- Joins tailplane and fin to a drone's tail boom, together with a lower shell that closes on it at the boom's axis. Datum: the boom's rear end, on its axis; x aft, z up.
- Boom: 19.9 mm in diameter. The lower shell is glued to it, and has a peg in a hole in its underside at x −20. A wheel bracket on it ends at x −45.
- Foam tailplane: 12 mm thick, centred on the axis, nose at x 15, elevator hinge at x 100.
- Screws from the lower shell, 2.2 mm tapping: x 9 and 75, y ±9. The tailplane has 8 mm holes at the rear pair.
- Elevator servo arm: pivot at x 44, y −11, z 3; 17 mm long, swings ±32°.
- The fin's base rests at z 18. Its two 2.2 mm screws go up from inside at x 26 and 71. A servo plug passes up at x 48, y 1.5.
- Loads: 14 N on the tailplane; 6 N sideways on the fin, 70 mm above its base.
- Sun, dry weather. 3,000 a year.

This shell has to hold three things with few screws and stay light so far aft. I mould it in ASA, which stands sun, with a 1.4 mm wall where it is hollow.

The front 42 mm is a solid half-round seat on the boom. Its 20 mm bore leaves 0.1 mm of play and doesn't grip: the lower shell's glue and peg hold the tail on the boom. Behind it the shell is open at the sides and cut to the tailplane's own surface, so the foam is held all along the wall's edge. That is about 250 mm², on which 14 N makes 0.06 N/mm²; bead foam bears it. Four posts, 4.8 mm across, take the lower shell's screws. The rear two stand in the tailplane's holes.

On top a plinth rises to z 18 for the fin, 12.4 mm wide where the fin bears. The side load makes 6 N × 70 mm = 0.42 N·m. Over half the plinth's width that is 68 N, shared by two screws. Their heads bear on short bosses inside, so the fin comes off only once the shell is open.

A slot of 30 x 7.6 mm clears the swinging servo arm, and one of 11 x 5.6 mm passes the plug. The shell ends at x 91, ahead of the elevator's hinge.

The model, in FreeCAD:

```python
"""Upper tail mount. The brief's datum, the boom's rear end on its axis, lies at x 800, y 0, z 180 here."""

import FreeCAD as App
import Part
from FreeCAD import Vector
from math import radians, tan

SIDES = (-1, 1)  # left, right
DRAFT = 0.75
WALL = 1.6
EDGE = 3.2  # trailing edges of the foam
PILOT, CLEAR = 1.75, 2.4  # holes for 2.2 mm tapping screws
ROD = 56
TAPE_W = 16
BOOM_Z, BOOM_D, BOOM_X = 180, 20, (377, 800)
MOUNT = [
    (758, 12.5, 192.5, 167.5, BOOM_Z, 0.55, 0.55),
    (790, 13.5, 193.5, 166.5, BOOM_Z, 0.56, 0.56),
    (815, 17.5, 196.5, 165, BOOM_Z, 0.76, 0.72),
    (835, 19, 197, 165, BOOM_Z, 0.85, 0.78),
    (865, 18.5, 197, 166, BOOM_Z, 0.85, 0.78),
    (880, 16.5, 196, 167.5, BOOM_Z, 0.82, 0.80),
    (891, 13, 193, 169.5, BOOM_Z, 0.80, 0.80),
]
MOUNT_WALL, MOUNT_SCREWS = 1.4, [(809, -9), (809, 9), (875, -9), (875, 9)]
PLINTH_Z = 198
SHOE_SCREWS = (826, 871)
FIN_WIRE = (848, 1.5)
KEY_X = (803, 836)
SHOE_SCREW_Z = 192
TAIL_T = 12
TAIL_TE = 949
ELEVATOR_X = 900
ELEVATOR_HORN_Y = -11
TAILPLANE = [(0, 815, TAIL_TE, TAIL_T), (234, 841, TAIL_TE, TAIL_T)]


def centred(a, b, length, width):
    return (a - length / 2, a + length / 2, b - width / 2, b + width / 2)


def outline(x0, x1, y0, y1, z, r=0):
    """A rectangle with rounded corners."""
    if not r:
        return Part.makePolygon([Vector(x0, y0, z), Vector(x1, y0, z), Vector(x1, y1, z), Vector(x0, y1, z), Vector(x0, y0, z)])
    up = Vector(0, 0, 1)
    return Part.Wire([
        Part.makeLine(Vector(x0 + r, y0, z), Vector(x1 - r, y0, z)),
        Part.makeCircle(r, Vector(x1 - r, y0 + r, z), up, 270, 360),
        Part.makeLine(Vector(x1, y0 + r, z), Vector(x1, y1 - r, z)),
        Part.makeCircle(r, Vector(x1 - r, y1 - r, z), up, 0, 90),
        Part.makeLine(Vector(x1 - r, y1, z), Vector(x0 + r, y1, z)),
        Part.makeCircle(r, Vector(x0 + r, y1 - r, z), up, 90, 180),
        Part.makeLine(Vector(x0, y1 - r, z), Vector(x0, y0 + r, z)),
        Part.makeCircle(r, Vector(x0 + r, y0 + r, z), up, 180, 270),
    ])


def prism(z, corners, depth, r=0, draft=0):
    """The rectangle extruded up from z, narrowing by the draft."""
    x0, x1, y0, y1 = corners
    inset = depth * tan(radians(draft))
    top = outline(x0 + inset, x1 - inset, y0 + inset, y1 - inset, z + depth, r - inset if r else 0)
    return Part.makeLoft([outline(x0, x1, y0, y1, z, r), top], True, True)


def bar(start, end, d, draft=0):
    """A round bar, d across at its start, narrowing by the draft."""
    way = Vector(*end) - Vector(*start)
    if draft:
        return Part.makeCone(d / 2, d / 2 - way.Length * tan(radians(draft)), way.Length, Vector(*start), way)
    return Part.makeCylinder(d / 2, way.Length, Vector(*start), way)


def bezier(*poles):
    curve = Part.BezierCurve()
    curve.setPoles(list(poles))
    return curve.toShape()


def row_at(rows, x):
    """The section at x, on smooth curves through the rows that never overshoot them."""
    rates = [[(v - u) / (b[0] - a[0]) for u, v in zip(a, b)] for a, b in zip(rows, rows[1:])]
    slopes = [rates[0], *([2 * p * q / (p + q) if p * q > 0 else 0 for p, q in zip(a, b)] for a, b in zip(rates, rates[1:])), rates[-1]]
    k = max([0] + [i for i in range(len(rows) - 1) if rows[i][0] <= x])
    h = rows[k + 1][0] - rows[k][0]
    t = (x - rows[k][0]) / h
    return [(1 + 2 * t) * (1 - t) ** 2 * a + t * (1 - t) ** 2 * h * p + t * t * (3 - 2 * t) * b + t * t * (t - 1) * h * q for a, b, p, q in zip(rows[k], rows[k + 1], slopes[k], slopes[k + 1])]


def hull(rows, x0, x1, count, wall=0):
    """The upper half of a smooth body through the rows, or what lies a wall inside it."""
    wires = []
    for i in range(count + 1):
        x = x0 + (x1 - x0) * i / count
        row, ahead = row_at(rows, x), row_at(rows, x + 0.1)
        inset = [wall * (1 + ((b - a) / 0.1) ** 2) ** 0.5 for a, b in zip(row, ahead)]
        w, top, mid, full = row[1] - inset[1], row[2] - inset[2], row[4], row[5]
        lean = 0.03
        edges = []
        for side in (1, -1):
            poles = [
                Vector(x, side * w, mid),
                Vector(x, side * (w - lean * abs(top - mid)), mid + full * (top - mid)),
                Vector(x, side * full * w, top),
                Vector(x, 0, top),
            ]
            edges.append(bezier(*(poles if side > 0 else poles[::-1])))
        edges.append(Part.makeLine(Vector(x, -w, mid), Vector(x, w, mid)))
        wires.append(Part.Wire(edges))
    return Part.makeLoft(wires, True, False, False, 8)


def tail_section(y, nose, tail, thick, shoulder):
    """Symmetric section at y: round nose, parallel flanks as far as the shoulder, then a taper."""
    crest, half = nose + 0.24 * (tail - nose), thick / 2

    def at(x, z):
        return Vector(x, y, BOOM_Z + z)

    edges = [Part.makeLine(at(tail, EDGE / 2), at(tail, -EDGE / 2))]
    for s in SIDES:
        flank = [
            bezier(at(nose, 0), at(nose, s * 0.6 * half), at(nose + 0.4 * (crest - nose), s * half), at(crest, s * half)),
            Part.makeLine(at(crest, s * half), at(shoulder, s * half)),
            bezier(at(shoulder, s * half), at(shoulder + 0.3 * (tail - shoulder), s * half), at(tail, s * EDGE / 2)),
        ]
        edges += flank if s > 0 else flank[::-1]
    return Part.Wire(edges)


def tailplane_skin():
    sections = [tail_section(y, nose, tail, thick, ELEVATOR_X + TAPE_W / 2 + 1) for y, nose, tail, thick in TAILPLANE]
    half = Part.makeLoft(sections, True, True)
    return half.fuse(half.mirror(Vector(0, 0, 0), Vector(0, 1, 0))).removeSplitter()


def mount_shell():
    """Half of the tail mount: a seat for the boom in front, hollow behind it, open at the sides for the tailplane.
    The halves close on the tailplane, which two of their bosses key; their four screws free both it and the fin."""

    def body(x0, x1, count, wall=0):
        ends = prism(BOOM_Z, (x0, x1, -30, 30), 30, draft=DRAFT)
        return hull(MOUNT, x0 - 1, x1 + 1, count, wall).common(ends)

    shell = body(MOUNT[0][0], MOUNT[-1][0], 12).cut(body(BOOM_X[1], MOUNT[-1][0] - WALL, 9, MOUNT_WALL))
    return shell.cut(bar((750, 0, BOOM_Z), (BOOM_X[1] + 1, 0, BOOM_Z), BOOM_D)).cut(tailplane_skin())


FIN_SLOT = centred(*FIN_WIRE, 11, 5.6)  # passes the rudder servo's plug

inside = hull(MOUNT, BOOM_X[1], MOUNT[-1][0] - 1, 9, WALL / 2)
part = mount_shell()
part = part.fuse(prism(190, (KEY_X[0], 882, -6.5, 6.5), PLINTH_Z - 190, r=3, draft=2).cut(inside))
for x, y in MOUNT_SCREWS:
    part = part.fuse(bar((x, y, BOOM_Z), (x, y, 200), 4.8, -DRAFT).common(inside))
    part = part.cut(bar((x, y, BOOM_Z), (x, y, BOOM_Z + 10), PILOT + 0.05, 0.5))
for x in SHOE_SCREWS:
    part = part.fuse(bar((x, 0, PLINTH_Z - 1), (x, 0, SHOE_SCREW_Z), 5.4, DRAFT))
    part = part.cut(bar((x, 0, PLINTH_Z), (x, 0, SHOE_SCREW_Z), CLEAR))
part = part.cut(prism(187, centred(ELEVATOR_X - ROD - 1, ELEVATOR_HORN_Y, 30, 7.6), 14, r=1.5, draft=-1))  # slot for the servo arm
part = part.cut(prism(190, FIN_SLOT, 10, r=1, draft=DRAFT))

result = part.removeSplitter()
Part.show(result)
```
